Ninety-six thin shafts hang by their heads in a pocket of a moving plate. Design the cover that presses a silicone pad onto them, so that none can lift. 150 a year.

Datum: the pocket's middle, on the plate's top face.
- The pocket is 73 x 108 mm. With the cover flat on the plate, the pad is squeezed by 0.3 mm and pushes back with 2 N per shaft, 192 N in all.
- In use each shaft is pushed upward with 1.3 N. Every head must stay seated, those in the middle too.
- M3 threads are at (±12, ±57.5). The plate's other threads are taken by its nuts. Two nuts stand along each side, from x = ±39.7 outward and from y = ±19 to ±41, and a 4 mm pin stands between those on the left, at (-44.5, 0).
- A probe's 2 mm stylus passes at (0, -65) and needs 4 mm of space round it.
- Other parts come within 16 mm above the plate.

The screws are only at the two ends, 115 mm apart, so the cover bows upward in the middle and the pad loses squeeze there. That sets the thickness.

In 4.76 mm plate, 76 mm wide, the bow is 5 x 192 x 115³ / (384 x 69,000 x 683) = 0.08 mm. The middle keeps 0.22 of the 0.3 mm squeeze, or about 1.5 N per shaft, against 1.3 N. The margin is small, and silicone loses some of its push with age, so this is to be tested. If the push falls short, there is room between the nuts for one more M3 screw a side, at (±43, -11), through an ear on the cover and into a new thread in the plate. A 3 mm sheet is a quarter as stiff; even with the pad's push easing as it bows, the middle would keep only about 0.8 N.

The outline is 76 x 126 mm. It covers the pocket, clears the nuts by 1.7 mm a side and leaves 5.5 mm beyond the screws. A round notch of 6 mm radius lets the stylus pass.

The blank is laser cut from 6061 plate. The four holes are then drilled and countersunk in a jig, so the heads lie flush.

The part in CadQuery (millimetres):

```python
"""Shaft retainer."""

import cadquery as cq


def corners(x, y):
    return [(x, y), (-x, y), (-x, -y), (x, -y)]


CLEAR = {2.5: 2.9, 3: 3.4, 4: 4.5, 5: 5.5, 6: 6.6}
SUNK_HEAD = {3: 6.72, 4: 8.96}                             # ISO 10642
PLATE_3_16 = 4.76
RETAINER, RETAINER_SCREWS = (76, 126), corners(12, 57.5)
PROBE = (0, -65)
PROBE_WAY = 6

result = (
    cq.Workplane("XY")
    .box(*RETAINER, PLATE_3_16, centered=(True, True, False))
    .edges("|Z")
    .fillet(6)
    .cut(cq.Workplane("XY").moveTo(*PROBE).circle(PROBE_WAY).extrude(PLATE_3_16))
    .faces(">Z")
    .workplane(origin=(0, 0, PLATE_3_16))
    .pushPoints(RETAINER_SCREWS)
    .cskHole(CLEAR[3], SUNK_HEAD[3], 90)
)
```
